A standard motor hangs on three posts at the end of a vacuum pump, and this part joins motor to posts. Origin: motor axis on the motor's mounting face; x towards the pump, z up, axes right-handed; (y, z) in mm.
- Motor IEC 80 B14: spigot 80 × 3, four M6 threads on a 100 circle at 45°, their screws entered from the pump side.
- Posts: 17 in diameter, centred at (3.2, 45.9), (48.3, −19.6), (−42, −19.6), ending at x 9.3. They locate the part.
- An M6 tie screw runs through each post. Its head, 10 × 6, is on the motor side and must not touch the motor.
- Coupling guard: steel tube 44.57 outside, pressed in from x 4 to x 12.
- Torque 2.5 N·m; a separate foot carries the motor's weight. The shafts must line up for a jaw coupling.
- 3,000 needed yearly.

Alignment is the job here, so the seats on both faces are bored to one centre in a stiff cast iron ring, sand cast, 12 mm thick and 116 mm across. The post at (48.3, −19.6) stands 52 mm from the axis, the other two 46 mm, so only that one needs a lug outside the ring.

The motor's spigot enters an 80 mm register, 4 mm deep. On the pump side each post sits 2.7 mm deep in a 17 mm bore.

The tie screws' heads sink into 11 mm counterbores, 6.2 mm deep, so they stay 0.2 mm below the motor. That leaves 3.1 mm of iron under a head, but the full end of the post stands right behind it and takes the clamping force.

At the two inner posts the counterbores come within 1 mm of the register. Such a thin wall would break out, so I mill it away with 10 mm wide notches. The middle is bored to 44.5 mm, a press fit for the guard.

The part in CadQuery (millimetres):

```python
"""Motor flange, lying on its motor face: x, y, z here are the brief's y, z, x, from the same origin."""

import cadquery as cq
from math import atan2, cos, degrees, hypot, radians, sin


def polar(radius, angle, centre=(0, 0)):
    """The brief's (y, z) at an angle from the top, counted towards +y."""
    return centre[0] + radius * sin(radians(angle)), centre[1] + radius * cos(radians(angle))


DRAFT, STOCK = 1.5, 2
CLEAR_M6 = 6.6
BORE = 70
ROTOR_D = 61
SEAL_GAP = 0.04
SEAL_LINE = -45
CENTRE = polar((BORE - ROTOR_D) / 2 - SEAL_GAP, SEAL_LINE + 180)
LUG_R = 9
TIES = [polar(*place, CENTRE) for place in ((49, 0), (48, 110), (48, 250))]  # the top screw's head clears the motor's spigot
MOTOR_SPIGOT = 80
MOTOR_SCREWS = [polar(50, 45 + 90 * k) for k in range(4)]
RING_R, RING_T, REGISTER, TIE_HEAD, TIE_SINK = 58, 12, 4, 11, 6.2
NOTCHES, NOTCH_W = TIES[::2], 10  # two counterbores open into the register
POST_D = 17
PILOT_SEAT = 2.7
GUARD_SEAT = 44.5


def bore(points, d, depth, z=0):
    """Cutters for flat-bottomed holes that go up from the points at height z."""
    return cq.Workplane("XY", origin=(0, 0, z)).pushPoints(points).circle(d / 2).extrude(depth)


def flange_casting():
    outline = (
        cq.Sketch()
        .circle(RING_R)
        .push([TIES[1]])
        .circle(LUG_R + 2)
        .reset()
        .clean()
    )
    return (
        cq.Workplane("XY", origin=(0, 0, -STOCK))
        .placeSketch(outline)
        .extrude(RING_T + 2 * STOCK, taper=DRAFT)
    )


flange = (
    flange_casting()
    .intersect(cq.Workplane("XY").box(4 * RING_R, 4 * RING_R, RING_T, centered=(True, True, False)))
    .cut(bore([(0, 0)], MOTOR_SPIGOT, REGISTER))
    .cut(bore(MOTOR_SCREWS, CLEAR_M6, RING_T))
    .cut(bore(TIES, CLEAR_M6, RING_T))
    .cut(bore(TIES, TIE_HEAD, TIE_SINK))
)
for x, y in NOTCHES:
    flange = flange.cut(
        cq.Workplane("XY")
        .pushPoints([(x / 2, y / 2)])
        .slot2D(hypot(x, y) + NOTCH_W, NOTCH_W, degrees(atan2(y, x)))
        .extrude(REGISTER)
    )
flange = (
    flange
    .cut(bore(TIES, POST_D, PILOT_SEAT, RING_T - PILOT_SEAT))
    .cut(bore([(0, 0)], GUARD_SEAT, RING_T))
)

result = flange
```
